Under an adapter card in a server sits a 20 W chip that needs a heat sink. Measure from the chip's middle and from the board's surface.

- Chip: 37.5 mm square, top at 2.2 mm.
- Fixing points: two board holes, 3.2 mm, at x = ±29 mm. They take push pins 2.9 mm thick with 5.6 mm heads. The heads' undersides come to 15.7 mm, and each pin carries a spring 4.8 mm thick that is 11 mm long when fitted.
- Adapter card: underside at 25 mm.
- Air: along y, about 3 m/s, up to 50 °C. The sink should stay below 85 °C.
- One a blade, 4,000 a year.

The pins settle the base: 15.7 − 11 − 2.2 leaves 2.5 mm for it. It is 65 mm wide, so 1.9 mm of metal remains outside each 3.2 mm pin hole.

Between the pins stand 13 fins, 1.1 mm thick at 4.1 mm pitch. The outermost ends at x = 25.2 mm, which clears the pin's head by 1 mm. The fins run along y with the air, for 44 mm, and so cover the chip's full length.

At 17 mm high the sink tops out 19.2 mm above the board, 5.8 mm under the card. The 3 mm gaps are a fifth of the fins' height, easy for an extrusion die. So the sink is aluminium 6063, extruded, sawn and drilled twice.

The fin sides total 13 x 2 x 14.5 x 44 = 16,600 mm². At 40 W/m²K, 20 W gives a rise of 30 K and a sink at 80 °C. That leaves little margin and needs a test.

The part in OpenSCAD (millimetres):

```openscad
// Chipset sink, about the chip's middle; z = 0 is its underside, 2.2 mm above the board.

$fn = 96;

CHIPSET_PIN = 29;
PIN_HOLE = 3.2;
LOW_BASE = 2.5;

length = 44;
w = 65;
h = 17;
fins = 13;
fin = 1.1;
foot = 49.2;  // between the outer fins' middles
pin = CHIPSET_PIN;

eps = 0.01;

module base() {
    translate([-w / 2, -length / 2, 0])
        cube([w, length, LOW_BASE]);
}

module fin_row() {
    pitch = foot / (fins - 1);
    for (i = [0 : fins - 1])
        translate([-foot / 2 + i * pitch - fin / 2, -length / 2, 0])
            cube([fin, length, h]);
}

module pin_holes() {
    for (x = [-pin, pin])
        translate([x, 0, -eps])
            cylinder(d = PIN_HOLE, h = LOW_BASE + 2 * eps);
}

difference() {
    union() {
        base();
        fin_row();
    }
    pin_holes();
}
```
